One block should join all the air parts of a wafer flipper's gripper. Air comes in at 6 bar, and a small valve sends it to two hoses or lets it out. Origin: on the base plate, below the valve's supply port; y toward the rear, in mm.

- Valve, on top: ports in line at y 0 (supply), −4 (exhaust) and −8 (work), M2 screws at y 5.5 and −13.5, foot from y −16 to 8.
- Inlet fitting, G1/8, at the rear, 11 above the base: it adds 21 in length, and its release collar must stand outside the cover, whose outer face is at y 31.
- On the work side: a hose tee, M5, with a body 10.5 thick across the block, and a pressure switch, M5, 10 across flats.
- On the exhaust: a filter, M5, 8 across flats.
- Base plate: M4 screws from below at (−6.5, −23) and (6.5, −4).

The cover leaves 79 of height. Yearly need: 40.

Drilling the passages into one block saves hoses between valve, switch and tee. It is milled from 6061, 22 × 40.5 × 24 mm. Pressure hardly matters: beside the G1/8 thread, 0.6 × 9.73 / (2 × 6.1) = 0.5 MPa.

Every passage is a straight hole from a face. The inlet's 3 mm feed ends at y −1 under the supply port. The 2.5 mm gallery comes from the front and ends at y −7 under the work port, so 6 mm of metal part them. Only the gallery's mouth needs a plug, M3.

The rear face lies at y 11.5, which puts the inlet's collar 1.5 mm outside the cover. The tee stands at y −22, where its body just clears the valve's foot, by 0.75 mm.

Switch and filter share the left side. With both 11 mm up their hexagons would meet, as they are 9 mm apart along the block and need 10.4. So the exhaust port sits at 18 mm; the distance grows to 11.4 mm. Its cross hole passes between the valve's other two bores with 2.1 mm on each side.

The part in OpenSCAD (millimetres):

```openscad
// Manifold. Inlet to the valve's supply port; its work port to a gallery with the tee and the pressure switch; its exhaust to the filter.

$fn = 96;
eps = 0.01;

PITCH = [[2, 0.4], [2.5, 0.45], [3, 0.5], [4, 0.7], [5, 0.8], [6, 1]];
G18 = 9.73;
G18_CORE = 8.8;
INLET_DEPTH = 7.5;
BASE_T = 16;
INLET_Z = 27;
MANIFOLD_W = 22;
MANIFOLD_FRONT = -29;
MANIFOLD_BACK = 11.5;
MANIFOLD_H = 24;
GALLERY_Z = INLET_Z - BASE_T;
GALLERY_PLUG = 4;
PORT_DEPTH = 5.5;
FEED_D = 3;
GALLERY_D = 2.5;
BRANCH_D = 2.2;
VALVE_BORE = 1.6;
VALVE_PORT = -8;
VALVE_SCREWS = [-13.5, 5.5];
EXHAUST_PORT = -4;
EXHAUST_Z = 18;
SIDE_BRANCH = MANIFOLD_W / 2;
TEE_PORT = -22;
GAUGE_PORT = -13;
MANIFOLD_BOLTS = [[-6.5, -23], [6.5, -4]];

// A blind hole down from the origin.
module hole(d, depth) {
    translate([0, 0, -depth])
        cylinder(d = d, h = depth + eps);
}

// A blind thread, with its core hole two pitches deeper.
module tapped(size, depth) {
    pitch = lookup(size, PITCH);
    hole(size, depth);
    hole(size - pitch, depth + 2 * pitch);
}

module inlet() {
    hole(G18, INLET_DEPTH);
    hole(G18_CORE, INLET_DEPTH + 1.5);
    hole(FEED_D, MANIFOLD_BACK + 1);
}

module gallery() {
    hole(3, GALLERY_PLUG);
    hole(GALLERY_D, VALVE_PORT - MANIFOLD_FRONT + 1);
}

// A threaded port with a branch to the bore behind it.
module port(branch) {
    tapped(5, PORT_DEPTH);
    hole(BRANCH_D, branch);
}

// Of the pressure switch and of the exhaust filter.
module side_ports() {
    for (p = [[GAUGE_PORT, GALLERY_Z], [EXHAUST_PORT, EXHAUST_Z]])
        translate([-MANIFOLD_W / 2, p[0], p[1]])
            rotate([0, -90, 0])
                port(SIDE_BRANCH);
}

difference() {
    translate([-MANIFOLD_W / 2, MANIFOLD_FRONT, 0])
        cube([MANIFOLD_W, MANIFOLD_BACK - MANIFOLD_FRONT, MANIFOLD_H]);

    translate([0, MANIFOLD_BACK, GALLERY_Z])
        rotate([-90, 0, 0])
            inlet();

    translate([0, MANIFOLD_FRONT, GALLERY_Z])
        rotate([90, 0, 0])
            gallery();

    for (y = [0, VALVE_PORT])
        translate([0, y, MANIFOLD_H])
            hole(VALVE_BORE, MANIFOLD_H - GALLERY_Z);

    translate([0, EXHAUST_PORT, MANIFOLD_H])
        hole(VALVE_BORE, MANIFOLD_H - EXHAUST_Z);

    translate([0, TEE_PORT, MANIFOLD_H])
        port(MANIFOLD_H - GALLERY_Z);

    side_ports();

    for (y = VALVE_SCREWS)
        translate([0, y, MANIFOLD_H])
            tapped(2, 5);

    for (p = MANIFOLD_BOLTS)
        translate([p[0], p[1], 0])
            rotate([180, 0, 0])
                tapped(4, 8.5);
}
```
